A cross-shaped motor mount has a third lug 17 mm below the motor's axis, where a small aircraft's main bearer doesn't reach. This post must support it. The bearer is a wooden stick 10 mm thick and 8 mm deep along the thrust, centred on the axis, with a housing 10.3 mm wide and 4 mm deep across its rear face. The mount leans slightly, so the 0.5 mm washer under this lug has to sit 0.25 mm lower than the bearer's front face. A 2.9 mm tapping screw holds the lug. Design for the propeller's full 7 N pulling forward at that screw. Behind lies the edge of a 3 mm sheet, flush with the bearer's rear face; keep within 35 mm of the axis. One post a year is enough.

The post hangs from the bearer like a short bracket, so I saw it from cherry with the grain running down its 33 mm length, then mill a half-lap.

The tongue is 10 x 10 mm and 4 mm high and fills the bearer's housing. It lies behind the bearer's wood, so the propeller's pull presses its lower edge against the bearer, but levers its upper end back out of the housing. The joint must therefore be glued over the whole 10 x 10 mm face. There 7 N at 17 mm from the middle gives 119 N mm on 167 mm³, or 0.71 MPa; less 0.07 MPa of direct pressure, that leaves 0.64 MPa of tension at the upper edge. Cherry bears some 3.9 MPa across the grain. Where the tongue leaves the bearer, 7 N at a 12 mm lever gives 84 N mm on a 10 x 4 mm section: 3.15 MPa.

Below the bearer the post is 7.75 mm deep instead of 8. That sets its front face 0.25 mm back, and an ordinary washer then meets the leaning lug without shims or a sloping cut.

A 2.1 mm hole takes the screw. The post ends 28 mm below the axis, which leaves 10 mm of wood beyond the hole along the grain.

The model, in build123d:

```python
"""Bearer post. The origin is on the motor's axis at the bearer's rear face; z points forward along the thrust, and -y is down."""

from build123d import *

BEARER_WIDTH = 10
BEARER_DEPTH = 8
POST_REACH, POST_DROP = 28, 0.25  # carries the lower lug and its washer
HALF_LAP = BEARER_DEPTH / 2
PILOT = 2.1
LUG_RADIUS = 17
LUG_HOLES = [(LUG_RADIUS, 0), (-LUG_RADIUS, 0), (0, -LUG_RADIUS), (0, LUG_RADIUS)]
UP = (Align.CENTER, Align.CENTER, Align.MIN)

with BuildPart() as post:
    with Locations((0, BEARER_WIDTH / 2)):
        Box(BEARER_WIDTH, POST_REACH + BEARER_WIDTH / 2, BEARER_DEPTH - POST_DROP, align=(Align.CENTER, Align.MAX, Align.MIN))
    with Locations((0, 0, HALF_LAP)):
        Box(BEARER_WIDTH, BEARER_WIDTH, HALF_LAP, align=UP, mode=Mode.SUBTRACT)
    with Locations(LUG_HOLES[2]):
        Hole(PILOT / 2)

result = post.part
```
